- Keeps a hard power connector from denting the soft pouch of a lithium battery in a sailplane.
- The battery's top is flat, 42 mm wide and 136 mm long; the piece is stuck to it.
- Datum: the face where the two connector halves meet, on the battery's centre line.
- Connector lying on top: 15.6 mm wide and 8 mm high. One half reaches 16 mm back, the other 12 mm forward.
- A 16 mm strap goes over connector and battery and presses them together.
- Landings at 11 g; the connector can shift a few millimetres as it is plugged and pulled.
- Five a year.

What matters is that no hard edge reaches the pouch, even when the connector shifts. The pad therefore extends 4 mm past the connector on every side: 23.6 mm wide and 36 mm long. It is not symmetrical about the joint face, because one half of the connector is longer. That still leaves about 9 mm of battery on each side.

Foam 4 mm thick spreads the strap's pressure over the connector's underside, so that its edges don't dig in, and gives a little under a landing shock. The 4 mm margin carries hardly any of that pressure; it is there for the connector's shift. It is cut flat by laser, which needs no die for five pieces. The corners are rounded to 4 mm, so they don't lift and peel as the plug is handled.

CAD program (FreeCAD, mm):

```python
"""Plug pad. Stuck to the battery, whose soft pouch it keeps from the plug."""

import FreeCAD as App
import Part
from FreeCAD import Vector

PAD = 4
XT60, XT60_PLUG = (15.6, 16, 8), 12  # the socket, which lies on the battery's pad under the strap; the length of the plug's body

width = XT60[0] + 2 * PAD
length = XT60[1] + XT60_PLUG + 2 * PAD

pad = Part.makeBox(width, length, PAD, Vector(-width / 2, -XT60[1] - PAD, -PAD / 2))
upright = [e for e in pad.Edges if e.BoundBox.ZLength > PAD / 2]
pad = pad.makeFillet(4, upright)

result = pad
Part.show(result)
```
